Where a radar cable's cloth sleeve leaves the rear of a rover's padded jacket, the jacket's cloth needs strengthening. The sleeve is 43 mm across and leaves level through a 44 mm round hole, while the jacket slopes there at 31° from the upright, its lower part further out. Sleeve and cable then hang down about half a metre and swing as the rover drives, in wind and at −30 °C. The patch is sewn onto the jacket's outer face, which is free for at least 100 mm all round the hole. Three a year.

The hanging sleeve pulls on the hole's lower edge, so the patch needs most of its cloth below. It is 172 mm long down the slope and 134 mm wide, and the opening sits 31 mm above its middle. About 90 mm of cloth remains below the opening, 45 mm at each side and 27 mm above.

A level round hole through a sloping wall comes out longer along the slope: 44 / cos 31° = 51 mm. The opening is therefore a slot, 44 mm wide and 55 mm long, which leaves 2 mm spare at each end.

Corners have a 32 mm radius, so the seam turns smoothly and no point can lift in the wind.

Coated nylon, 2 mm thick, resists rubbing and stays flexible in the cold. The patch is cut flat in one piece and follows the jacket when sewn.

The part in OpenSCAD (millimetres):

```openscad
// Wall patch. Reinforces the wall where the sleeve leaves it.

$fn = 96;

TRIM_T = 2;
SLEEVE_Z = 525;
SLEEVE_HOLE = 44;
WALL_PATCH = [172, 134, 32];
WALL_PATCH_Z = 498;

WALL_SLOPE = [[440, 519], [560, 447]];  // z, x of the straight rear slope's ends

eps = 0.01;

run = WALL_SLOPE[1] - WALL_SLOPE[0];
steep = run[0] / norm(run);

module rectangle_rounded(length, width, r) {
    offset(r = r)
        square([length - 2 * r, width - 2 * r], center = true);
}

module slot_overall(length, width) {
    hull()
        for (side = [-1, 1])
            translate([side * (length - width) / 2, 0])
                circle(d = width);
}

difference() {
    linear_extrude(height = TRIM_T)
        rectangle_rounded(WALL_PATCH[0], WALL_PATCH[1], WALL_PATCH[2]);
    translate([(WALL_PATCH_Z - SLEEVE_Z) / steep, 0, -eps])
        linear_extrude(height = TRIM_T + 2 * eps)
            slot_overall(SLEEVE_HOLE / steep + 2 * TRIM_T, SLEEVE_HOLE);
}
```
